A crawler's idler wheel turns on this fixed axle, which two sliding blocks carry at its ends. All distances are from the axle's middle.

- Two bronze bushes of 50 mm bore turn on it, from 9 to 53 mm on each side, in oil.
- The blocks have 50 mm bores from 53.4 to 115.5 mm. In each, a 10 mm spring pin at 99 mm crosses the axle and keeps it from turning or shifting.
- The oil must not leak out through the blocks' bores. O-rings of 45 x 3 mm are to be used, at 78 mm.
- The frame's walls stand at 117 mm.
- Load: 101 kN from the wheel, shared by the two bushes; each block is pushed at 99 mm.
- 400 a year.

Bending sets the material. Each bush passes on 50.5 kN, 29 mm from the middle, and the push on the block comes at 99 mm. This makes up to 50.5 · 70 = 3.5 kNm, and 288 MPa in a 50 mm bar, which quenched and tempered 42CrMo4 carries well.

The axle is turned from bar, 228 mm long, so its ends stay 1.5 mm inside the blocks. It is induction-hardened where the bushes run and ground 0.04 mm under 50 mm, to slide into the blocks. A 60° centre hole in each end holds it for this, 6.7 mm wide at the mouth, with a 3.15 mm pilot. In a bare 90° cone, a 60° centre would touch only with its point. The hole is 7 mm deep and ends 3 mm short of the pin's cross hole.

The O-ring grooves are 4 mm wide and 45 mm at the bottom, which squeezes the 3 mm cord to 2.5. They lie inside the blocks, where most of the bending is gone. Two 10 mm cross holes take the pins, and the ends are chamfered by 1.5 mm to pass the O-rings.

CAD program (CadQuery, mm):

```python
"""Idler axle."""

import cadquery as cq

CENTRE_D, CENTRE_PILOT_D, CENTRE_DEPTH = 6.7, 3.15, 7  # 60° centre hole
SLIP = 0.04
RING_GROOVE = 4
AXLE_D, AXLE_HALF, AXLE_PIN_D, AXLE_PIN_Z = 50, 114, 10, 99
AXLE_RING_Z, AXLE_RING = 78, (45, 3)


def both_halves(half):
    """A profile (r, z) completed by its mirror image above z = 0."""
    return half + [(r, -z) for r, z in reversed(half)]


def turned(profile):
    """The solid that a profile (r, z) gives about z."""
    return cq.Workplane("XZ").polyline(profile).close().revolve(360, (0, 0, 0), (0, 1, 0))


def shaft_profile(d, half, groove_z, o_ring):
    """A fixed shaft with a centre hole and an O-ring groove at each end."""
    r, bottom, w = (d - SLIP) / 2, o_ring[0] / 2, RING_GROOVE / 2
    pilot, cone = CENTRE_PILOT_D / 2, 3**0.5 * (CENTRE_D - CENTRE_PILOT_D) / 2  # the cone's depth at 60°
    centre = [(0, CENTRE_DEPTH - half), (pilot, CENTRE_DEPTH - pilot / 3**0.5 - half), (pilot, cone - half), (CENTRE_D / 2, -half)]
    return both_halves([*centre, (r - 1.5, -half), (r, 1.5 - half), (r, -groove_z - w), (bottom, -groove_z - w), (bottom, w - groove_z), (r, w - groove_z)])


profile = shaft_profile(AXLE_D, AXLE_HALF, AXLE_RING_Z, AXLE_RING)
pin_d = AXLE_PIN_D
pin_z = AXLE_PIN_Z

pins = (
    cq.Workplane("XZ")
    .pushPoints([(0, pin_z), (0, -pin_z)])
    .circle(pin_d / 2)
    .extrude(AXLE_D, both=True)
)
shaft = turned(profile).cut(pins)

result = shaft
```
